This is the body frame of a four-legged display lander. It joins four legs to a clear instrument box. Datum: the floor point under the centre; x across, y rearward, z up; mm.

- Leg brackets bolt to four upright faces, 590 from the centre axis, facing out 42.5° either side of the x axis, centred at z 540. Each takes M8 screws at ±32 across and ±55 up; two opposite corners also have 12 mm hollow dowels, 5.5 deep.
- The box, 424 × 646 × 383, corner radius 21, is centred at y 22 with its base at z 355. It enters from below with 3 clear all round.
- M6 screws at x ±147 and ±177 carry the payload (1,109 N): front at z 721 and 409, rear at z 718 and 440. One more each side, at y 0, z 719, steadies the box. Inside the box, the lower screws also clamp a flat tie bar at each end, from the left pad to the right; the two bars close the frame's open underside, with up to 1,000 N in each.
- Worst load: 950 N upward, 562 beyond each of two opposite leg faces.
- Load paths open to view.
- One a year.

For a single frame with this many branching members, I cast it in one piece in printed sand: no pattern, and no welded joints to jig. The alloy is A356. The main members are hollow, with walls of 0.45 times the member's radius, held between 6 and 14 mm; many of the thin links are solid. The cores need support, so round print holes open all along the hollow members.

At a leg face the moment is 950 N × 0.562 m = 534 N m. Over screws 110 mm apart that is 2.4 kN each, carried by threads that end 22 mm deep. The M8 × 30 screws pass through 11 mm of bracket and hold in 19 mm of thread, or in 12 mm at the dowelled corners, where the socket takes the first 7; that is still 1.5 diameters. With the tie bars fitted I estimate 80 MPa in the frame, too near the as-cast yield of about 85, so it is heat-treated to T6 before machining.

The box's way in is milled as one clear bay, 430 × 652 mm. The payload pads are 16 mm thick, with flats for the screw heads. Three upward-facing flats, one at z 904 and two at z 730, let the casting stand upside down for later milling, with 174 mm blocks under the two.

CAD program (CadQuery, mm):

```python
"""Chassis."""

import math
import cadquery as cq

HIP_RADIUS, HIP_ANGLE = 625, 42.5  # the upright swing axes, from the middle of the chassis
THIGH = 458
SHANK = 425
SLOPE, FOOT_HIGH = 6, 67  # standing, the thighs fall by SLOPE and the shanks are upright
HIP_Z = FOOT_HIGH + SHANK + THIGH * math.sin(math.radians(SLOPE))
LEG_ANGLES = (-HIP_ANGLE, HIP_ANGLE, 180 - HIP_ANGLE, 180 + HIP_ANGLE)
CLEAR = {4: 4.5, 5: 5.5, 6: 6.6, 8: 9, 10: 10.5}
TAP_DRILL = {4: 3.3, 5: 4.2, 6: 5, 8: 6.8, 10: 8.5}
PITCH = {4: 0.7, 5: 0.8, 6: 1, 8: 1.25, 10: 1.5}
DRILL_POINT = 0.3  # a 118 degree point, over the diameter
LEAD_IN = 0.5
RING_D = 12
RING_SEAT = 5.5
FORK_BACK = 35
HIP_BOLT, HIP_LUG_R, HIP_THREAD = (32, 55), 14, 22
BAY_WIDE, BAY_Y, BAY_R, BAY_GAP = 430, (-304, 348), 24, 3  # between the chassis' pads; the gap all round the vault, which the lid's bevel leads in
VAULT_WIDE, VAULT_Y, VAULT_Z, VAULT_R = BAY_WIDE - 2 * BAY_GAP, (BAY_Y[0] + BAY_GAP, BAY_Y[1] - BAY_GAP), (355, 738), BAY_R - BAY_GAP
VAULT_LONG, VAULT_MID = VAULT_Y[1] - VAULT_Y[0], sum(VAULT_Y) / 2
PANE = 8
LID = dict(high=35, bevel=6, ledge=16, floor=5, inset=18)
CELL_R = 8
MOUNTS = {"front top": (-1, 721, LID["inset"]), "front low": (-1, 409, PANE), "rear top": (1, 718, LID["inset"]), "rear low": (1, 440, PANE)}
RIB_X = 162
MOUNT_PITCH = 30
MOUNT_THICK = 16
MOUNT_SEAT = (46, 20)
SIDE_MOUNT_Z = 719
SIDE_MOUNT_THICK = 19
CHASSIS_BLEND = 1.5
PAD_FLAT, CROWN_FLAT, FLAT = 12, 904, (50, 20)  # flats where the gates were, and three to stand on upside down for milling
WALL_SHARE, WALL_LEAST, WALL_MOST = 0.45, 6, 14  # the wall grows with a member's radius


def run(radius, *names):
    """Struts of one radius from node to node."""
    return [(a, b, radius) for a, b in zip(names, names[1:])]


def hip_boss(end, back, side, up):
    """The node behind one of a hip fork's four screws."""
    turn, out = math.radians(HIP_ANGLE), HIP_RADIUS - FORK_BACK - back
    across = HIP_BOLT[0] * side
    return (out * math.cos(turn) + across * math.sin(turn), end * (out * math.sin(turn) - across * math.cos(turn)), HIP_Z + HIP_BOLT[1] * up, HIP_LUG_R)


THIN_X = (0.55, 1, 1)
THIN_Y = (1, 0.75, 1)
CHASSIS_NODES = {
    "crown front": (25, -400, 892, 14), "crown back": (44, -324, 880, 18), "arch": (68, -399, 826, 18), "brow": (120, -402, 770, 15),
    "ray": (270, -408, 636, 14), "ray foot": (366, -404, 538, 20), "ridge": (128, -62, 819, 17), "ridge rear": (168, 72, 781, 16),
    "front shoulder": (250, -98, 740, 20), "rear shoulder": (248, 100, 742, 20), "side pad": (224, 0, SIDE_MOUNT_Z, 15),
    "front rib": (308, -105, 668, 25), "rear rib": (310, 98, 668, 25),
    "bulge": (385, 0, 560, 88, THIN_X), "front flank": (340, -172, 560, 56, THIN_X), "rear flank": (338, 168, 552, 62, THIN_X),
    "front eave": (238, -298, 704, 16), "front horn": (306, -260, 688, 14), "front waist": (300, -224, 586, 11), "front arm": (356, -262, 582, 19),
    "front hub": (392, -342, 562, 23), "front shin": (324, -246, 458, 17), "front heel": (232, -284, 414, 14), "front corner": (212, -308, 412, 13),
    "front brace": (252, -250, 472, 6),
    "rear eave": (242, 342, 708, 18), "rear horn": (296, 316, 688, 13), "rear arm": (342, 305, 636, 17), "rear neck": (276, 298, 622, 15),
    "rear waist": (312, 278, 556, 38, THIN_Y), "rear beam": (364, 314, 545, 22), "rear hub": (404, 358, 556, 17),
    "rear shin": (332, 326, 480, 16), "rear heel": (238, 346, 448, 20),
    **{f"{name} {what}": (x, BAY_Y[end > 0] + 8 * end, z, 14) for name, (end, z, _) in MOUNTS.items()
       for what, x in (("pad", 186), ("pad end", 116 if name == "front top" else 124))},
    **{f"{name} {where}{tip}": hip_boss(end, back, side, 1 if "top" in name else -1) for name, (end, _, _) in MOUNTS.items()
       for where, side in (("in", -1), ("out", 1)) for tip, back in (("", 18), (" tip", -7))},
}
CHASSIS_CORED = [
    *run(13, "crown front", "arch"), *run(14, "arch", "brow"), *run(13, "brow", "ray"), *run(14, "ray", "ray foot"),
    *run(14, "crown back'", "crown back", "ridge"), *run(13, "ridge'", "ridge", "ridge rear", "ridge rear'"), *run(14, "ridge rear", "rear shoulder"),
    *run(20, "front shoulder", "front rib"), *run(20, "rear shoulder", "rear rib"), *run(30, "front rib", "bulge", "rear rib"),
    *run(64, "bulge", "front flank"), *run(70, "bulge", "rear flank"), *run(13, "front eave", "front horn"), *run(16, "front horn", "front rib"),
    *run(24, "front flank", "front arm"), *run(17, "front arm", "front hub"), *run(17, "front flank", "front shin"),
    *run(40, "rear flank", "rear waist"), *run(28, "rear waist", "rear beam"), *run(18, "rear hub", "rear beam", "rear shin"),
    *run(16, "rear waist", "rear neck"), *run(13, "rear eave", "rear neck", "rear arm"), *run(14, "rear waist", "rear heel"), *run(12, "rear arm", "rear rib"),
]
CHASSIS_SOLID = [
    *run(14, "crown front", "crown front'"), *run(11, "crown front", "crown back", "arch"), *run(6, "brow", "front top pad end"), *run(9, "ridge", "front shoulder"),
    *run(12, "front shoulder", "side pad", "rear shoulder"), *run(13, "front top pad", "front eave"), *run(6, "front eave", "front waist"),
    *run(10, "front horn", "front arm"), *run(9, "front arm", "front waist"), *run(6, "front waist", "front brace", "front heel"),
    *run(12, "front hub", "front shin", "ray foot"), *run(12, "front shin", "front heel"), *run(13, "front heel", "front corner", "front low pad"),
    *run(14, "front top out", "front hub", "front low out"), *run(10, "front top out", "front top in", "ray foot"), *run(15, "ray foot", "front low in"),
    *run(14, "rear top pad", "rear eave"), *run(12, "rear eave", "rear horn", "rear arm"), *run(12, "rear shin", "rear heel"),
    *run(14, "rear heel", "rear low pad"), *run(14, "rear arm", "rear top out"), *run(10, "rear top out", "rear top in"),
    *run(13, "rear top in", "rear hub"), *run(11, "rear hub", "rear low in"), *run(7, "rear shin", "rear low out"), *run(8, "rear low in", "rear low out"),
    *[(f"{name} {a}", f"{name} {a} {b}", 14) for name in MOUNTS for a, b in (("pad", "end"), ("in", "tip"), ("out", "tip"))],
]
CORE_PORTS = [
    ("arch", "brow", 0, (-1, -3, -1), 12, 30), ("brow", "ray", 0, (0, -1, 0), 10, 26), ("brow", "ray", 0.85, (-1, -1, -1), 10, 26),
    ("ray", "ray foot", 0.55, (-1, -1, -1), 10, 26), ("ray", "ray foot", 1, (-1, 1, 1), 12, 34),
    ("crown back", "ridge", 0, (0, 0, -1), 12, 32), ("crown back", "ridge", 0.35, (3, -1, 0), 10, 26), ("crown back", "ridge", 0.7, (3, -1, 0), 10, 26),
    ("ridge", "ridge'", 0.18, (0, -1, 0), 14, 24), ("ridge rear", "ridge rear'", 0.1, (0, -1, 0), 12, 30), ("ridge rear", "ridge rear'", 0.3, (0, 1, 0), 10, 26),
    ("front shoulder", "front rib", 0.2, (1, 0, 1), 12, 36), ("rear shoulder", "rear rib", 0.2, (1, 0, 1), 12, 36),
    ("bulge", "front flank", 0.25, (-1, 0, -1), 30, 90), ("bulge", "front flank", 1, (-1, 0, 0), 22, 60), ("bulge", "rear flank", 1, (-1, 0, 0), 24, 60),
    ("bulge", "front flank", 0.2, (1, 0, 1), 14, 80), ("bulge", "rear flank", 0.3, (2, 0, -1), 14, 75),
    ("front eave", "front horn", 0.3, (1, -2, 0), 10, 26), ("front horn", "front rib", 0.3, (-1, 0, 0), 10, 30), ("front arm", "front hub", 1, (-2, -1, 0), 16, 38),
    ("front flank", "front shin", 0.7, (-1, 0, 0), 12, 30), ("rear waist", "rear beam", 0, (0, 3, -1), 22, 50), ("rear beam", "rear hub", 0.2, (-2, 3, 0), 14, 36),
    ("rear neck", "rear arm", 0.9, (0, 1, 0), 14, 30), ("rear eave", "rear neck", 0, (1, 3, 0), 14, 32), ("rear waist", "rear heel", 0.9, (1, 2, 0), 10, 32),
]
DRIVER_HOLE = 10  # through each ray, in line with the vault screw behind it
CLAMP_HOLES = ((384, 0), (345, -150), (345, 160))  # they hold the casting on the table, and drain it


def corners_round(ways):
    """Shares the sphere round a node among its struts: the directions of the corners, and each strut's ring of four."""
    if len(ways) < 3:
        axis = (ways[0] - ways[1]).normalized() if len(ways) == 2 else ways[0]
        u = axis.cross(cq.Vector(0, 0, 1) if abs(axis.z) < 0.9 else cq.Vector(1, 0, 0)).normalized()
        return dict(enumerate((u, axis.cross(u), -u, u.cross(axis)))), [[0, 1, 2, 3], [3, 2, 1, 0]][:len(ways)]
    ways = [(w + cq.Vector(k, k * k, k ** 3) * 1e-6).normalized() for k, w in enumerate(ways)]
    poles, left = {}, {}
    count = len(ways)
    for i, j, k in [(i, j, k) for i in range(count) for j in range(i + 1, count) for k in range(i + 1, count) if j != k]:
        normal = (ways[j] - ways[i]).cross(ways[k] - ways[i]).normalized()
        if all(normal.dot(w - ways[i]) < 1e-10 for w in ways):
            poles[i, j, k] = normal
            left.update({edge: (i, j, k) for edge in ((i, j), (j, k), (k, i))})

    def sweep(a, b, axis):
        p, q = (v - axis * v.dot(axis) for v in (poles[left[b, a]], poles[left[a, b]]))
        return (math.atan2(p.cross(q).dot(axis), p.dot(q)) + 1e-3) % math.tau

    edges = [e for e in left if e[0] < e[1]]
    wanted = [4 * sweep(a, b, ways[a]) / math.tau for a, b in edges]
    own = [[k for k, e in enumerate(edges) if a in e] for a in range(len(ways))]
    fits = [()]
    for _ in edges:  # each strut's ring must still be able to come to four
        fits = [c + (n,) for c in fits for n in range(3)]
        fits = [c for c in fits if all(0 <= 4 - sum(c[k] for k in ks if k < len(c)) <= 2 * sum(k >= len(c) for k in ks) for ks in own)]
    sides = dict(zip(edges, min(fits, key=lambda c: sum((n - w) ** 2 for n, w in zip(c, wanted)))))
    same = {t: t for t in poles}
    for (a, b), n in sides.items():
        if n == 0:
            same = {t: same[left[a, b]] if s == same[left[b, a]] else s for t, s in same.items()}
    corners = {s: sum((poles[t] for t in same if same[t] == s), cq.Vector()).normalized() for s in set(same.values())}
    for (a, b), n in sides.items():
        if n == 2:
            axis = (ways[a] - ways[b]).normalized()
            pole, half = poles[left[b, a]], sweep(a, b, axis) / 2
            corners[a, b] = pole * math.cos(half) + axis.cross(pole) * math.sin(half)
    rings = []
    for a in range(len(ways)):
        ring, b = [], next(j for i, j in left if i == a)
        while len(ring) < 4:
            edge = (min(a, b), max(a, b))
            ring += [edge, same[left[a, b]]][2 - sides[edge]:]
            b = sum(left[a, b]) - a - b
        rings.append(ring)
    return corners, rings


def cage(nodes, struts, blend, hollow=None):
    """Points on the skin, the way out at each, and the quads between them. A node is (x, y, z, radius[, squeeze along x, y, z]), a strut (node, node, radius);
    blend is the radius in the crotches over the node's. With hollow, a list of struts: the skin of the room inside these."""
    at = {name: cq.Vector(*n[:3]) for name, n in nodes.items()}
    squeeze = {name: cq.Vector(*(n[4] if len(n) > 4 else (1, 1, 1))) for name, n in nodes.items()}
    points, outs, quads, ends = [], [], [], {}

    def add_point(centre, offset, by, radius):
        offset = cq.Vector(*(a * b for a, b in zip(offset.toTuple(), by.toTuple())))
        wall = min(max(WALL_SHARE * radius, WALL_LEAST), WALL_MOST) if hollow else 0
        outs.append(offset.normalized())
        points.append(centre + offset - outs[-1] * wall)
        return len(points) - 1

    def add_tube(rings):
        quads.extend([p[k], p[(k + 1) % 4], q[(k + 1) % 4], q[k]] for p, q in zip(rings, rings[1:]) for k in range(4))

    for name, node in nodes.items():
        mine = [s for s in struts if name in s[:2]]
        if hollow and not any(s in hollow for s in mine):
            continue
        others = [s[1] if s[0] == name else s[0] for s in mine]
        spans = [at[other] - at[name] for other in others]
        corners, rings = corners_round([s.normalized() for s in spans])
        index, fillet_r = {}, node[3] * blend
        for key, way in corners.items():
            reach = []
            for span, strut, ring in zip(spans, mine, rings):
                if key in ring:
                    cos = max(way.dot(span.normalized()), 0)
                    crotch = (min(strut[2], node[3]) + fillet_r) / math.sqrt(1 - cos * cos) - fillet_r
                    reach.append(min(crotch, 0.38 * span.Length / max(cos, 0.01)))
            index[key] = add_point(at[name], way * max(sum(reach) / len(reach), node[3]), squeeze[name], node[3])
        for other, span, strut, ring in zip(others, spans, mine, rings):
            ends[name, other] = [index[key] for key in ring]
            if hollow and strut not in hollow:  # the room ends in the root of a solid strut
                middle = sum((points[k] for k in ends[name, other]), cq.Vector()) / 4 + span.normalized() * (0.3 * node[3])
                dome = [len(points) + k for k in range(4)]
                points.extend([(points[k] + middle) / 2 for k in ends[name, other]])
                outs.extend([cq.Vector()] * 4)
                add_tube([ends[name, other], dome])
                quads.append(dome)
        if len(mine) == 1:
            quads.append(ends[name, others[0]][::-1])
    for a, b, radius in hollow or struts:
        axis, length = (at[b] - at[a]).normalized(), (at[b] - at[a]).Length
        flat = at_face(at[a], axis)
        seen = [[flat.toLocalCoords(points[k]) for k in ring] for ring in (ends[a, b], ends[b, a][::-1])]
        phases = [math.atan2(*(sum(f(math.atan2(p.y, p.x) - k * math.pi / 2) for k, p in enumerate(ring)) for f in (math.sin, math.cos))) for ring in seen]
        shift = round((phases[0] - phases[1]) / (math.pi / 2))
        twist = phases[1] + shift * math.pi / 2 - phases[0]
        first, last = max(p.z for p in seen[0]), min(p.z for p in seen[1])
        free = (last - first) / (nodes[a][3] + nodes[b][3])
        rings = [ends[a, b]]
        for along in (first + 2.5 * nodes[a][3], last - 2.5 * nodes[b][3]) if free > 4.5 else ((first + last) / 2,) if free > 0.9 else ():
            t = along / length
            by = squeeze[a] * (1 - t) + squeeze[b] * t
            ways = [flat.xDir * math.cos(turn) + flat.yDir * math.sin(turn) for turn in (phases[0] + twist * t + k * math.pi / 2 for k in range(4))]
            rings.append([add_point(at[a] + axis * (length * t), way * radius, by, radius) for way in ways])
        add_tube(rings + [[ends[b, a][::-1][(k + shift) % 4] for k in range(4)]])
    return points, outs, quads


def patches(points, outs, quads):
    """The 4 x 4 poles of each quad's bicubic patch. The cage is first let out until the skin passes through its points."""
    round_it = [[] for _ in points]
    for quad in quads:
        for k in range(4):
            round_it[quad[k]].append((quad[(k + 1) % 4], quad[(k + 2) % 4], quad[k - 1]))
    net = list(points)
    for last in (False,) * 3 + (True,):
        inner = {(v, b): (net[v] * len(fan) + (net[b] + net[d]) * 2 + net[c]) / (len(fan) + 5) for v, fan in enumerate(round_it) for b, c, d in fan}
        skin = [sum((inner[v, b] for b, _, _ in fan), cq.Vector()) / len(fan) for v, fan in enumerate(round_it)]
        if not last:
            net = [n + out * (0.8 * out.dot(p - s)) for n, out, p, s in zip(net, outs, points, skin)]
    edge = {(v, d): (inner[v, b] + inner[v, d]) / 2 for v, fan in enumerate(round_it) for b, _, d in fan}
    return [[[skin[a], edge[a, d], edge[d, a], skin[d]],
             [edge[a, b], inner[a, b], inner[d, a], edge[d, c]],
             [edge[b, a], inner[b, c], inner[c, d], edge[c, d]],
             [skin[b], edge[b, c], edge[c, b], skin[c]]] for a, b, c, d in quads]


def bezier_face(poles):
    """The bicubic face on 4 x 4 poles: a ruled face, raised to cubic both ways and pulled onto them."""
    face = cq.Face.makeRuledSurface(cq.Edge.makeBezier(poles[0]), cq.Edge.makeBezier(poles[3]))
    surface = face._geomAdaptor()
    surface.IncreaseDegree(3, 3)
    for i, row in enumerate(poles, 1):
        for j, pole in enumerate(row, 1):
            surface.SetPole(i, j, pole.toPnt())
    return face.trim(surface.UKnot(1), surface.UKnot(2), surface.VKnot(1), surface.VKnot(2))


def flowing(nodes, struts, blend, hollow=None):
    """The frame as one solid; with hollow, the rooms inside it."""
    faces = [bezier_face(poles) for poles in patches(*cage(nodes, struts, blend, hollow))]
    return [cq.Solid.makeSolid(shell) for shell in cq.Shell.makeShell(faces).Shells()]


def both_sides(nodes, *lists):
    """A half frame's nodes and its lists of struts, with their mirror image in x."""
    def other(name):
        return name[:-1] if name.endswith("'") else name + "'"

    nodes = {**nodes, **{other(name): (-n[0], *n[1:]) for name, n in nodes.items()}}
    return (nodes, *(struts + [(other(a), other(b), r) for a, b, r in struts if b != other(a)] for struts in lists))


def at_face(origin, out):
    """A plane on a face, with z out of the metal."""
    return cq.Plane(cq.Vector(origin), normal=cq.Vector(out))


def turned(*points):
    """A solid of revolution about z through (radius, z) points."""
    return cq.Workplane("XZ").polyline(points).close().revolve(360, (0, 0, 0), (0, 1, 0))


def tapped(size, deep, spare=3):
    """A blind thread down from z = 0, with the tap drill's hole beneath it."""
    r, floor = TAP_DRILL[size] / 2, deep + spare * PITCH[size]
    return turned((0, 2), (size / 2, 2), (size / 2, -deep), (r, -deep), (r, -floor), (0, -floor - 2 * r * DRILL_POINT))


def socket(d, deep):
    """A reamed blind hole down from z = 0, with its lead-in."""
    return turned((0, 1), (d / 2 + LEAD_IN + 1, 1), (d / 2, -LEAD_IN), (d / 2, -deep), (0, -deep - d * DRILL_POINT))


HIP_FRAMES = [cq.Location((0, 0, 0), (0, 0, 1), angle) * cq.Location((HIP_RADIUS, 0, HIP_Z)) for angle in LEG_ANGLES]
HIP_SCREWS = [(side * HIP_BOLT[0], up * HIP_BOLT[1]) for side in (-1, 1) for up in (-1, 1)]
HIP_RINGS = (HIP_SCREWS[0], HIP_SCREWS[3])
MOUNT_XS = [side * (RIB_X + way * MOUNT_PITCH / 2) for side in (-1, 1) for way in (-1, 1)]
MOUNT_SEATS = {name: [at_face((x, BAY_Y[end > 0] + end * MOUNT_THICK, z), (0, end, 0)) for x in MOUNT_XS] for name, (end, z, _) in MOUNTS.items()}
SIDE_SEATS = [at_face((side * (BAY_WIDE / 2 + SIDE_MOUNT_THICK), 0, SIDE_MOUNT_Z), (side, 0, 0)) for side in (-1, 1)]
GATE_FLATS, PILLAR_FLATS = ([cq.Plane(cq.Vector(side * RIB_X, *CHASSIS_NODES[f"{name} pad"][1:3]) + cq.Vector(0, 0, up * PAD_FLAT), cq.Vector(1, 0, 0), cq.Vector(0, 0, up))
                             for name in names for side in (-1, 1)] for names, up in ((("front low", "rear low"), -1), (("rear top",), 1)))
CROWN = cq.Plane(cq.Vector(0, CHASSIS_NODES["crown front"][1], CROWN_FLAT), cq.Vector(1, 0, 0), cq.Vector(0, 0, 1))


def chassis_as_cast():
    """The skin, and what the cores take out of it: the rooms and their prints."""
    nodes, struts, cored = both_sides(CHASSIS_NODES, CHASSIS_CORED + CHASSIS_SOLID, CHASSIS_CORED)
    prints = []
    for side in (1, -1):
        for a, b, share, out, d, reach in CORE_PORTS:
            x, y, z = (cq.Vector(*nodes[a][:3]) * (1 - share) + cq.Vector(*nodes[b][:3]) * share).toTuple()
            prints.append(cq.Solid.makeCylinder(d / 2, reach, cq.Vector(side * x, y, z), cq.Vector(side * out[0], *out[1:])))
    for side in (1, -1):
        start = cq.Vector(side * MOUNT_XS[-1], CHASSIS_NODES["brow"][1] + 25, MOUNTS["front top"][1])
        prints.append(cq.Solid.makeCylinder(DRIVER_HOLE / 2, 55, start, cq.Vector(0, -1, 0)))
    return flowing(nodes, struts, CHASSIS_BLEND)[0], flowing(nodes, struts, CHASSIS_BLEND, cored) + prints


def chassis_cuts():
    """What is milled and drilled off the casting."""
    cuts = [cq.Workplane(flat).slot2D(sum(FLAT), FLAT[1]).extrude(20).val() for flat in (*GATE_FLATS, *PILLAR_FLATS, CROWN)]
    wide, long, corner_r = vault_outline(-BAY_GAP)
    way_in = (  # the vault goes up between the pads
        cq.Workplane("XY", origin=(0, VAULT_MID, VAULT_Z[0]))
        .box(wide, long, VAULT_Z[1] - VAULT_Z[0] + BAY_GAP, centered=(True, True, False))
        .edges("|Z").fillet(corner_r)
    )
    cuts.append(way_in.val())
    seats = [at_face((side * RIB_X, BAY_Y[end > 0] + end * MOUNT_THICK, z), (0, end, 0)) for end, z, _ in MOUNTS.values() for side in (-1, 1)]
    for seat in seats + SIDE_SEATS:  # flats for the heads of the vault's screws
        flat = cq.Plane(seat.origin + seat.zDir * (MOUNT_SEAT[1] / 2), seat.zDir, cq.Vector(0, 0, 1))
        cuts.append(cq.Workplane(flat).workplane(offset=-26).slot2D(sum(MOUNT_SEAT), MOUNT_SEAT[1], 90).extrude(52).val())
    for seat in sum(MOUNT_SEATS.values(), SIDE_SEATS):
        cuts.append(cq.Workplane("XY").cylinder(50, CLEAR[6] / 2).val().moved(seat.location))
    for hip in HIP_FRAMES:
        cuts.append(cq.Workplane("XY").box(40, 130, 180).val().moved(hip * cq.Location((20 - FORK_BACK, 0, 0))))
        for screw in HIP_SCREWS:
            face = hip * at_face((-FORK_BACK, *screw), (1, 0, 0)).location
            hole = tapped(8, HIP_THREAD, 2)
            if screw in HIP_RINGS:
                hole = hole.union(socket(RING_D, RING_SEAT))
            cuts.append(hole.val().moved(face))
    clamp_hole = cq.Workplane("XY").cylinder(220, CLEAR[6] / 2).val()
    return cuts + [clamp_hole.moved(cq.Location((side * x, y, HIP_Z + 20))) for side in (-1, 1) for x, y in CLAMP_HOLES]


def make_chassis():
    skin, cores = chassis_as_cast()
    return skin.cut(*cores, *chassis_cuts()).fix()


def vault_outline(inset):
    return VAULT_WIDE - 2 * inset, VAULT_LONG - 2 * inset, max(VAULT_R - inset, CELL_R)


result = cq.Workplane(obj=make_chassis())
```
